Four of these pull a servo motor's front flange, housing and rear shield together, all aluminium. Measured from the mounting face, the head's seat is at 4 mm, in a notch 7.4 mm wide, and the head must stay below that face. The way back is a 3.4 mm hole, then a 3.6 mm channel, then a 3.4 mm lead. The shield's M3 thread runs from 87 to 96 mm. Together the four must carry 3.8 N m across the seams by friction, at about 28 mm radius, and must survive the body heating from 20 to 110 °C. The year's need is 80,000.

Friction of 0.15 at 28 mm asks for 3.8 / (0.15 x 0.028) = 905 N in all, or 226 N a screw. Tightened to 0.7 N m, an M3 gives about 0.7 / (0.2 x 0.003) = 1170 N, five times that.

Heat adds to it. Aluminium outgrows steel by 11e-6 x 90, which can add 200 MPa to the 207 MPa in the shank. On the thread's 5.03 mm² stress area that makes about 460 MPa, so I temper the steel to class 8.8, with 640 MPa yield.

The screw is 90 mm long under the head, so 7 mm of it engages. It is headed from wire and its thread rolled. The shank stays at the rolling diameter, 2.68 mm, which needs no turning and runs free in the channel. Thread covers the last 14 mm, and a coned tip finds the hole at the far end. The head is 5.5 mm across and 3 mm high, 1 mm below the mounting face, with a 2.5 mm hexagon socket.

The part in OpenSCAD (millimetres):

```openscad
// Tie screw. M3, rolled on the end of a shank of pitch diameter.
//
// z = 0 is the head's seat, 4 mm behind the mounting face; the head stands toward +z, and the tip is at z = -90.

$fn = 96;

// ISO 4762, M3
HEAD_D = 5.5;
HEAD_H = 3;
SOCKET_AF = 2.5;
SOCKET_DEEP = 1.6;

// tightened to 0.7 N m
TIE_L = 90;
TIE_THREAD_L = 14;
TIE_SHANK_D = 2.68;

eps = 0.01;

length = TIE_L;
shank = [
    [1.5, TIE_THREAD_L - TIE_L],
    [TIE_SHANK_D / 2, TIE_THREAD_L - TIE_L],
    [TIE_SHANK_D / 2, 0]
];

// A solid of revolution about z, through corners [radius, z].
module spun(points) {
    rotate_extrude()
        polygon(points);
}

module screw() {
    difference() {
        spun([
            [0, -length],
            [1.15, -length],
            [1.5, 0.35 - length],
            each shank,
            [HEAD_D / 2, 0],
            [HEAD_D / 2, HEAD_H - 0.2],
            [HEAD_D / 2 - 0.2, HEAD_H],
            [0, HEAD_H]
        ]);
        translate([0, 0, HEAD_H - SOCKET_DEEP])
            cylinder(r = SOCKET_AF / 2 / cos(30), h = SOCKET_DEEP + eps, $fn = 6);
    }
}

screw();
```
